When an electric cylinder runs fully in, its ball nut must land softly. This part is the cushion. It sits on a steel retainer inside the barrel, whose bore is 41 mm.

From the retainer's top face upwards: a central nose 16 mm in diameter stands 2 mm high, with the 12 mm screw turning inside it. The nut's flange arrives at 9 mm. The flange is 40 mm in diameter with two flats 30 mm apart. Four screw heads hang from it, 7 mm in diameter and 4 mm high, on a 32 mm circle at 45 degrees to the flats. They must never strike the retainer. In line with them, the retainer has four M3 threads on a 35 mm circle. The flange's underside also has an 18 mm recess round the screw and two empty 4.5 mm holes, on the heads' circle and midway between the flats.

The motor can press with 1.44 kN at peak. After a power cut the loaded rod settles here and may rest for days. Grease from the screw will reach the part. 360 a year.

The cushion has to fill 9 mm, resist grease and stop the nut before its screw heads, which hang 5 mm above the retainer, come down. I cut it from 9 mm NBR sheet of 90 Shore A, which stands up to grease and needs no mould.

It is a ring of 36 mm with a 16.2 mm hole, centred by the retainer's nose, and it is glued down. The outside leaves 2.5 mm to the barrel all round, so the rubber can bulge.

Four notches, 8 mm wide, give each 7 mm screw head 0.5 mm of room. They stop 12 mm from the centre, so a 3.9 mm web keeps the ring in one piece. It must be glued with the notches in line with the heads.

The nut touches nearly 500 mm². At 1.44 kN that is about 3 MPa. With a modulus near 20 MPa the ring gives some 1.3 mm, well short of 5.

The model, in OpenSCAD:

```openscad
// Lower bumper.

$fn = 96;

lower_bumper_d = 36;
lower_bumper_bore = 16.2;
lower_bumper_t = 9;  // 90 Shore A; it gives 5 before the nut's screws land
lower_bumper_notch = 8;  // for their heads; glued on with the notches over the retainer's threads
nut_circle = 32;

module slot(separation, height) {
    hull()
        for (x = [-separation / 2, separation / 2])
            translate([x, 0]) circle(d = height);
}

module lower_bumper_outline() {
    difference() {
        circle(d = lower_bumper_d);
        circle(d = lower_bumper_bore);
        for (a = [45 : 90 : 315])
            rotate(a)
                translate([lower_bumper_d / 2, 0])
                    slot(lower_bumper_d - nut_circle, lower_bumper_notch);
    }
}

linear_extrude(height = lower_bumper_t) lower_bumper_outline();
```
